Hollow shaft that carries a motor's rotor and drives a strain wave gear in a robot joint. All positions are in mm from its front end.

- Ball bearings, bore 40: at 0 to 7 and 99 to 106.
- Wave generator, bore 43, pressed on: 8.7 to 22.
- Oil seal lip, diameter 45: within 47 to 53.
- Rotor hub, bore 45.1, bonded: 60 to 91.
- Bearing spacer, bore 40.1: 106 to 110. The brake's springs press through it on the rear bearing's inner ring.
- Brake stack, bore 35: 110 to 116.5. Its springs push rearward with about 660 N and need a removable stop.
- Two washers in that stack have inward tabs, 2.8 wide and reaching in to radius 16.5. They must turn with the shaft.
- Encoder disc, bore 35: 121.2 to 126.
- A 20 mm tube runs through the shaft and turns independently.
- Torque 4.4 N m peak, at 2,020 rpm, with grease on the gear's side.
- 3,000 a year.

Everything on this shaft slides on from one end or the other, so the diameters fall both ways from a 47.5 mm collar. The collar stops the rotor hub. Towards the front come 45, 43 and 40 mm; towards the rear 43, 40 and 35 mm.

It is turned from 42CrMo4, hardened and ground. The seal lip rubs at 4.8 m/s, and the bearing journals are 0.01 mm over size for a firm fit.

The 28 mm bore leaves 4 mm all round the inner tube. The thinnest section that carries torque is the brake's seat, 34.9 mm outside. Torsion there is 4,400 × 17.5 / 86,000 = 0.9 MPa before the keyway is cut, so the seats set the diameters, not strength. Behind the brake, a 33 mm groove takes a circlip as the springs' stop.

A 3 mm keyway, 1.2 mm deep and open at the rear end, takes the washers' tabs. It leaves 2.3 mm of metal over the bore.

The model, in build123d:

```python
"""Large motor shaft. z counts from the joint's output face, so the shaft's front end is at z = 4."""

import math
from dataclasses import dataclass
from functools import cache
from build123d import *

LEAD = 0.5  # lead-in chamfer
PILOT_PLAY = 0.06  # off a spigot's diameter
BEARING_GRIP = 0.01  # k5, on a journal's diameter
PRESS_GRIP = 0.03
SPANNER_GAP = {4: 4.5, 6: 6.5}
JAW_ROOM = {4: 6, 6: 9}  # for its jaws, behind the screw's axis
BAND_STEP = 4.2  # off the diameter, for slide ring and flat ring
LIP_L = 2
SLIDE_WALL, SLIDE_OVER = 0.7, 0.4  # a slide ring is turned this much over its seats' diameter, which its scarf takes up
SCARF_ANGLE = 20
BAND_END_PLAY = 0.3
BEARING_W = 7
SNAP_LAND = 3
BOSS_T, BOSS_WALL = 2, 2.5  # the rear bearing's shoulder stands out of the housing's deck
PRELOAD_H = 1.6  # wave washer behind the front bearing
SEAL_W = 6
MAGNET_OVER = 2  # the rotor stands out of the stack at each end
HUB_SHOULDER = 2
COLLAR_W = 1.5
FRICTION_T = 1
STAR_T = 2
BRAKE_SPRING_H = 2
KEYWAY_W = 3
KEYWAY_DEEP = 1.2
BRAKE_SHIM_T = 0.5  # under the circlip; chosen from 0.1 to 1 in steps of 0.05 at the slip test
PIN_HEAD_H = 3
POST_H = 12
BOARD_T = 1.6
TOP_PLATE_T = 2
MOTOR_READER_T = 5.6
OUTPUT_READER_T = 4.5
HUB_WALL = 2.5
RING_HUB_H = 4  # the magnetic ring's hub, with a set screw
WELL_FLOOR = 2


@dataclass(eq=False)
class Size:
    """One size of joint. z runs from the output face to the lid, and the side port looks along +x."""

    name: str
    # the outside
    d: float
    port_z: float
    port_x: float
    blend: float
    edge_t: float
    band_w: float
    band_bore: float
    band_t: float
    rim_z: float
    rim_slope: float
    top_z: float
    crown_slope: float
    lid_round: float
    posts: int
    post_r: float
    # casting
    wall: float
    room_x: float
    bulkhead_t: float
    # coupling
    flange_t: float
    pilot_d: float
    ring_pcd: float
    ring_n: int
    ring_m: int
    ring_screw_l: int
    twist: float
    lock_angle: float
    # gear
    gear: int
    gear_d: float
    gear_pcd: float
    gear_m: int
    gear_screw_l: int
    spline_d: float
    spline_pcd: float
    spline_z: float
    spline_t: float
    output_screw_l: int
    race_t: float
    brim_t: float
    adapter_t: float
    inner_o_ring: float
    outer_o_ring: float
    # motor
    stator_d: float
    stack: float
    coil_h: float
    stack_rim: float
    gap_d: float
    rotor_bore: float
    slots: int
    lead_r: float
    lead_hole: float
    # shaft
    journal_d: float
    bearing_d: float
    cam_d: float
    shaft_d: float
    tail_d: float
    shaft_bore: float
    tube_d: float
    tube_bore: float
    thin_d: float
    clip_groove: float
    clip_t: float
    # under the lid
    shim_d: float
    springs: int
    spring_t: float
    waves: int
    pin_r: float
    pin_angle: float
    lead_angle: float
    reader_angle: float
    top_post: float
    bus_x: float
    motor_plug: tuple
    encoder_plugs: tuple

    def __post_init__(self):
        self.r = self.d / 2
        self.gap = SPANNER_GAP[self.ring_m]
        self.neck_d = self.ring_pcd - 2 * JAW_ROOM[self.ring_m]
        self.lip_z = self.flange_t + self.gap
        self.mouth_z = self.lip_z + LIP_L
        self.step_d = self.d - BAND_STEP
        self.band_d = self.step_d + 2 * SLIDE_WALL
        self.slide_w = self.mouth_z - self.edge_t - BAND_END_PLAY
        self.scarf_x = (self.step_d + SLIDE_OVER) / 2 * math.cos(math.radians(SCARF_ANGLE))
        self.ring_deep = self.ring_screw_l - self.flange_t + 1.5
        self.land = self.ring_deep + 6
        self.pitch_d = self.gear * 2.54
        self.race_d = (self.gear_pcd + self.spline_pcd) / 2
        self.race_z = self.spline_z + self.spline_t
        self.brim_z = self.race_z + self.race_t
        self.adapter_z = self.brim_z + self.brim_t
        self.seat_z = self.adapter_z + self.adapter_t
        self.gear_deep = self.race_z + self.gear_screw_l - self.seat_z + 1
        self.seal_d = self.shaft_d + 10
        self.seal_z = self.seat_z - SEAL_W - 1
        self.front_z = self.spline_z - BEARING_W - 1
        self.floor_z = self.front_z - PRELOAD_H
        self.stack_z = self.seat_z + 1.5 + self.coil_h
        self.shoulder_z = self.stack_z + self.stack
        self.coil_room_d = self.stator_d - 2 * self.stack_rim + 1
        self.collar_z = self.shoulder_z + MAGNET_OVER + HUB_SHOULDER
        self.bulkhead_z = self.shoulder_z + self.coil_h + 2.5
        self.deck_z = self.bulkhead_z + self.bulkhead_t
        self.rear_z = self.bulkhead_z + SNAP_LAND
        self.boss_z = self.rear_z + BEARING_W + BOSS_T
        self.boss_d = self.bearing_d + 2 * BOSS_WALL
        self.chamber_d = self.d - 2 * self.wall
        self.tail_z = self.deck_z + PIN_HEAD_H
        self.keyway_r = self.tail_d / 2 - KEYWAY_DEEP
        self.clip_z = self.tail_z + 2 * FRICTION_T + STAR_T + BRAKE_SPRING_H + BRAKE_SHIM_T
        self.board_z = self.deck_z + POST_H
        self.board_r = self.chamber_d / 2 - 0.8
        self.parts_z = self.board_z + BOARD_T
        self.plate_z = self.parts_z + POST_H
        self.shaft_end = self.plate_z - MOTOR_READER_T - 1
        self.track_z = self.plate_z + TOP_PLATE_T + OUTPUT_READER_T
        self.tube_end = self.track_z + RING_HUB_H
        self.ring_hub_r = self.tube_d / 2 + HUB_WALL
        self.ring_set_z = self.track_z + RING_HUB_H / 2
        self.reader_r = self.tail_d / 2 + HUB_WALL
        self.hub_screw_z = (self.parts_z + self.shaft_end) / 2
        self.well_z = self.plate_z + TOP_PLATE_T + self.top_post + WELL_FLOOR
        self.flange_tie_x = self.bearing_d / 2 + 3
        self.top_tie_x = self.bus_x / 2 + 1


LARGE = Size(
    "Large", d=150, port_z=89.3, port_x=86.7, blend=10, edge_t=3.5, band_w=9.5, band_bore=145, band_t=3, rim_z=148, rim_slope=15,
    top_z=177, crown_slope=4, lid_round=9, posts=6, post_r=65.5,
    wall=4.5, room_x=20, bulkhead_t=11,
    flange_t=5.5, pilot_d=118, ring_pcd=132, ring_n=12, ring_m=6, ring_screw_l=16, twist=10, lock_angle=240,
    gear=32, gear_d=142, gear_pcd=132, gear_m=5, gear_screw_l=40, spline_d=110, spline_pcd=100, spline_z=12, spline_t=14, output_screw_l=30,
    race_t=24.5, brim_t=3.5, adapter_t=4, inner_o_ring=87, outer_o_ring=120,
    stator_d=115, stack=25, coil_h=6.5, stack_rim=2.8, gap_d=87, rotor_bore=72, slots=24, lead_r=50, lead_hole=12,
    journal_d=40, bearing_d=52, cam_d=43, shaft_d=45, tail_d=35, shaft_bore=28, tube_d=20, tube_bore=17, thin_d=27, clip_groove=33, clip_t=1.5,
    shim_d=45, springs=3, spring_t=0.5, waves=4, pin_r=42, pin_angle=180, lead_angle=254, reader_angle=120, top_post=28, bus_x=50, motor_plug=(50, 227), encoder_plugs=(46, 18))


def steps(z, *lengths):
    """Points (radius, z) of a stepped outline that starts at z; each length is (diameter, z at its end)."""
    points = []
    for d, end in lengths:
        points += [(d / 2, z), (d / 2, end)]
        z = end
    return points


def half_section(outside, inside, lead=LEAD):
    """Half section of a turned piece, with a lead-in on every square outer corner."""
    corners, points = [Vector(p) for p in outside + inside[::-1]], []
    for before, corner, after in zip(corners[-1:] + corners, corners, corners[1:] + corners[:1]):
        come, go = corner - before, after - corner
        size = min(lead, round(0.3 * come.length, 1), round(0.3 * go.length, 1))
        if size and corner.X and abs(come.dot(go)) < 1e-6 and come.cross(go).Z > 0:
            points += [corner - come.normalized() * size, corner + go.normalized() * size]
        else:
            points.append(corner)
    return [(p.X, p.Y) for p in points]


def outline(corners):
    """A face through corners (x, y), or (x, y, radius) where they are rounded."""
    with BuildSketch() as sketch:
        with BuildLine():
            Polyline([c[:2] for c in corners], close=True)
        make_face()
        for x, y, radius in (c for c in corners if len(c) == 3):
            fillet(sketch.vertices().sort_by_distance((x, y, 0))[0], radius)
    return sketch.sketch


def turned(corners):
    with BuildPart() as piece:
        with BuildSketch(Plane((0, 0, 0), (-1, 0, 0), (0, 1, 0))):
            add(outline(corners))
        revolve(axis=Axis.Z)
    return piece.part


def ring(outer, inner, height, z=0):
    with BuildPart() as piece:
        with BuildSketch(Plane.XY.offset(z)):
            Circle(outer / 2)
            Circle(inner / 2, mode=Mode.SUBTRACT)
        extrude(amount=height)
    return piece.part


def shaft_lengths(j):
    """From the output's side: journal, cam seat, seal land and hub seat, collar, bearing shoulder, journal, brake and encoder seat."""
    journal = j.journal_d + BEARING_GRIP
    return [(journal, j.front_z + BEARING_W), (j.cam_d + PRESS_GRIP, j.race_z), (j.shaft_d, j.collar_z), (j.shaft_d + 2.5, j.collar_z + COLLAR_W),
            (j.cam_d, j.rear_z), (journal, j.tail_z - LEAD), (j.tail_d - PILOT_PLAY, j.shaft_end)]


def motor_shaft(j):
    with BuildPart() as piece:
        add(turned(half_section(steps(j.front_z, *shaft_lengths(j)), steps(j.front_z, (j.shaft_bore, j.shaft_end)), 0.3)))
        add(ring(j.tail_d + 2, j.clip_groove, j.clip_t + 0.1, j.clip_z - 0.1), mode=Mode.SUBTRACT)  # DIN 471
        with BuildSketch(Plane.XZ.offset(j.keyway_r)):
            SlotCenterPoint((0, j.shaft_end), (0, j.tail_z), KEYWAY_W)
        extrude(amount=j.journal_d / 2, mode=Mode.SUBTRACT)
    return piece.part


@cache
def make_large_motor_shaft():
    return motor_shaft(LARGE)


result = make_large_motor_shaft()
```
